Upper deck of a racing quadcopter: the battery and an action camera, 0.35 kg together, are strapped on it and press down with 34 N in a full-thrust climb. Origin at the deck's centre, x across, y aft.

It stands on eight posts with M3 threads at (±14, ±26.5) and (±14, ±68). Two upright camera plates enter it with tabs 6 mm long (along y) and 1.5 mm thick, at (±14.25, -57.5) and (±14.25, -37), with 0.2 mm of scatter each way across x. The camera pivots at y = -60, 8.5 mm below the deck. Its 16 mm lens swings up through the deck's plane, reaching back to y = -58.6, while its 19 mm wide case, which spans y = -56 to -52 when level, should then stop against the underside.

A hot video transmitter lies just below, from y = -45 to -25. Propellers of 127 mm turn at deck height about (±89.9, ±67.7). The plate must not conduct. Quantity: 3,000 a year.

With blades turning at its own height, the deck has to be narrow. I make it 36 mm wide, which leaves 8.3 mm to the propellers, and 144 mm long to cover the end posts.

It is 1.5 mm phenolic laminate, insulating and milled from sheet. With all 34 N at mid-span between posts 53 mm apart, the moment is 450 N mm. The windows leave 20.6 mm of width there, a modulus of 7.7 mm³, so the stress is 58 MPa. That is about half of what the sheet bears, and a real battery spreads the load.

The front notch is 17.2 mm wide at its narrowest. The lens passes with 0.6 mm each side. The notch ends at y = -54.3, behind the lens's reach but ahead of the back of the case, which stops on the underside.

Tab slots are 1.9 mm wide to take the scatter. Four cross slots lie between y = -49 and -31; the rear three are over the transmitter and let warm air out.

The part in FreeCAD (millimetres):

```python
"""Top plate."""

import math

import FreeCAD as App
import Part
from FreeCAD import Vector

M3_CLEAR = 3.2
TOP_T = 1.5
SIDE_T = 1.5
QUARTERS = [(1, -1), (-1, -1), (-1, 1), (1, 1)]  # front left, front right, rear right, rear left
BODY_HALF = 18
POST_X, POST_END_Y, POST_MID_Y = 14, 68, 26.5
BAY_Y = (POST_END_Y + POST_MID_Y) / 2
WINDOW_R = 1.5
TOP_EDGE = [(8.6, -54.3, 1.5), (8.6, -63, 12), (11, -72, 3.4), (BODY_HALF, -72, 3.9), (BODY_HALF, 72, 3.9), (11.4, 72, 3), (5, 58.5, 6.5)]
TOP_WINDOWS = [[(-5.3, -22), (5.3, -22), (0, -9.8)], [(-5.3, 22), (0, 9.8), (5.3, 22)], [(-4, 31), (4, 31), (0, 39)]]
TOP_SIDE_WINDOWS = [[(10, -12.5), (10, 12.5), (5.3, 1.5), (5.3, -1.5)], [(10, 38.5), (10, 56), (6.4, 48.3), (6.4, 46.2)]]
CROSS_SLOT_L, CROSS_SLOT_W, CROSS_SLOT_PITCH, CROSS_SLOTS, CROSS_SLOTS_Y = 17.5, 1.8, 6, 4, -40
SIDE_X = 13.5
TAB_L = 6
TAB_PITCH = 20.5
TAB_SLOT_W = SIDE_T + 0.4  # takes the scatter of camera, spacers and sheet, which are screwed together before they go in


def four(x, y):
    return [(sx * x, sy * y) for sx, sy in QUARTERS]


POSTS = four(POST_X, POST_END_Y) + four(POST_X, POST_MID_Y)
TAB_YS = (-BAY_Y - TAB_PITCH / 2, -BAY_Y + TAB_PITCH / 2)
TAB_SLOTS = [(side * (SIDE_X + SIDE_T / 2), y) for side in (1, -1) for y in TAB_YS]


def outline(corners):
    """A plate's outline through corners (x, y, radius), anticlockwise."""
    points = [Vector(x, y, 0) for x, y, _ in corners]
    arcs = []
    for i, (_, _, radius) in enumerate(corners):
        corner = points[i]
        back = (points[i - 1] - corner).normalize()
        ahead = (points[(i + 1) % len(points)] - corner).normalize()
        half = back.getAngle(ahead) / 2
        length = radius / math.tan(half)
        middle = (back + ahead).normalize() * (radius / math.sin(half) - radius)
        arcs.append((corner + back * length, corner + middle, corner + ahead * length))
    edges = []
    for i, arc in enumerate(arcs):
        edges.append(Part.Arc(*arc).toShape())
        edges.append(Part.LineSegment(arc[2], arcs[(i + 1) % len(arcs)][0]).toShape())
    return Part.Face(Part.Wire(edges))


def both_halves(corners):
    return corners + [(-x, y, radius) for x, y, radius in reversed(corners) if x]


def windows(middle, sides):
    """Lightening windows round the centres of their corner radii; those of the sides come in pairs."""
    faces = []
    for centres in middle + sides + [[(-x, y) for x, y in reversed(side)] for side in sides]:
        points = [Vector(x, y, 0) for x, y in centres]
        faces.append(Part.Face(Part.makePolygon(points + points[:1])).makeOffset2D(WINDOW_R))
    return faces


def slot(x, y, centres, width, angle=0):
    """A slot about (x, y), with the given distance between the centres of its ends."""
    h, r = centres / 2, width / 2
    face = Part.Face(Part.Wire([
        Part.LineSegment(Vector(-h, -r, 0), Vector(h, -r, 0)).toShape(),
        Part.Arc(Vector(h, -r, 0), Vector(h + r, 0, 0), Vector(h, r, 0)).toShape(),
        Part.LineSegment(Vector(h, r, 0), Vector(-h, r, 0)).toShape(),
        Part.Arc(Vector(-h, r, 0), Vector(-h - r, 0, 0), Vector(-h, -r, 0)).toShape(),
    ]))
    face.Placement = App.Placement(Vector(x, y, 0), App.Rotation(Vector(0, 0, 1), angle))
    return face


plate = outline(both_halves(TOP_EDGE)).extrude(Vector(0, 0, TOP_T))

openings = windows(TOP_WINDOWS, TOP_SIDE_WINDOWS)
openings += [slot(x, y, TAB_L, TAB_SLOT_W, 90) for x, y in TAB_SLOTS]
for i in range(CROSS_SLOTS):
    y = CROSS_SLOTS_Y + (i - (CROSS_SLOTS - 1) / 2) * CROSS_SLOT_PITCH
    openings.append(slot(0, y, CROSS_SLOT_L - CROSS_SLOT_W, CROSS_SLOT_W))

cutters = [face.extrude(Vector(0, 0, TOP_T)) for face in openings]
cutters += [Part.makeCylinder(M3_CLEAR / 2, TOP_T, Vector(x, y, 0)) for x, y in POSTS]

result = plate.cut(cutters)
Part.show(result)
```
